Two side walls tie the three blocks of a prosthetic knee's frame together; this is the left one. Heights are below the knee axis, x from the frame's midline.

The blocks are 50 mm wide with flush sides, but the middle one runs on 30.5 mm further to the front. Each has a tongue, 44.92 x 4.92 mm and 1.5 high, with round ends, centred at 30.5, 126.5 and 156 mm. Each tongue has three M3 threads at x -20, 0 and 20. The blocks must stay in line under load, and the screws must not carry shear.

The top block's cheek overhangs you from 25.5 mm upward; don't touch it. The lowest block ends at 161 mm. Outside, an electronics sheet stands 8 mm off the blocks' sides on four posts with 4.2 mm shanks, at x ±20, heights 44.5 and 146. The frame bends fore and aft with 100 N m, shared by both walls. Two a year.

Each wall takes 50 N m in its own plane, which suits a flat plate. It is 3.04 mm 6061 sheet, 50 x 135.2 mm, laser cut, with three pockets milled in the inner face.

The pockets are 45 x 5 mm, so the tongues enter with 0.08 mm of play and carry the shear. They are 1.7 mm deep, 0.2 more than the tongues are high, so the plate seats on the blocks' sides. The weakest section is across a pocket with its holes, at about 80 MPa, well below what 6061-T6 bears.

The nine screw holes are 3.2 mm and only hold the plate on. The top edge stops 0.3 mm under the cheek, so the tongues alone set the height. Four 4.2 mm holes take the posts for the electronics. Pocket rims are chamfered 0.3 mm to help the tongues in.

CAD program (build123d, mm):

```python
"""Left side plate, flat. The knee axis is at y = 0 and y points up, so heights below it are negative; the inner face is at z = 0."""

from build123d import *

LEAD_IN = 0.3
FRAME_BACK = -20
FRAME_FRONT = 30
FRAME_MID = (FRAME_BACK + FRAME_FRONT) / 2
FRAME_PITCH = 20
FRAME_HOLE = 3.2
FRAME_SCREWS_X = [FRAME_MID + k * FRAME_PITCH for k in (-1, 0, 1)]
SIDE_T = 3.04
TONGUE_L, TONGUE_W, TONGUE_H = 45, 5, 1.5  # let into the side plates: they keep the three blocks in line and carry the load
TONGUE_RELIEF, CHEEK_GAP = 0.2, 0.3  # a side plate bears on the blocks' sides and the tongues' flanks only: its pockets are deeper, and its top edge clears the cheek
POCKET_DEPTH = TONGUE_H + TONGUE_RELIEF
FLOOR_TOP = -25.5
FLOOR_BOTTOM = -35.5
BASE_TOP = -123.5
BASE_T = 6
SHANK_TOP, SHANK_T = -151, 10
SHANK_BOTTOM = SHANK_TOP - SHANK_T
FRAME_ROWS = [(FLOOR_TOP + FLOOR_BOTTOM) / 2, BASE_TOP - BASE_T / 2, SHANK_TOP - SHANK_T / 2]
BOARD_HOLES = (40, 73)
STANDOFF_D = 4.2
CARRIER_ROWS = (-44.5, -146)  # rows of posts for the electronics sheet
CARRIER_STANDOFFS = [(FRAME_MID + i * BOARD_HOLES[0] / 2, z) for i in (-1, 1) for z in CARRIER_ROWS]


def tongue_outline(play=0):
    with BuildSketch() as tongue:
        SlotOverall(TONGUE_L - play, TONGUE_W - play)
    return tongue.sketch


standoffs = CARRIER_STANDOFFS

with BuildPart() as plate:
    with BuildSketch():
        with Locations((0, SHANK_BOTTOM)):
            Rectangle(FRAME_FRONT - FRAME_BACK, FLOOR_TOP - CHEEK_GAP - SHANK_BOTTOM, align=(Align.CENTER, Align.MIN))
    extrude(amount=SIDE_T)
    for z in FRAME_ROWS:  # pockets for the tongues
        extrude(Pos(0, z) * tongue_outline(), amount=POCKET_DEPTH, mode=Mode.SUBTRACT)
    chamfer([edge for wire in plate.faces().sort_by(Axis.Z)[0].inner_wires() for edge in wire.edges()], LEAD_IN)
    with Locations(*[(x - FRAME_MID, z) for x in FRAME_SCREWS_X for z in FRAME_ROWS]):
        Hole(FRAME_HOLE / 2)
    with Locations(*[(x - FRAME_MID, z) for x, z in standoffs]):
        Hole(STANDOFF_D / 2)

result = plate.part
```
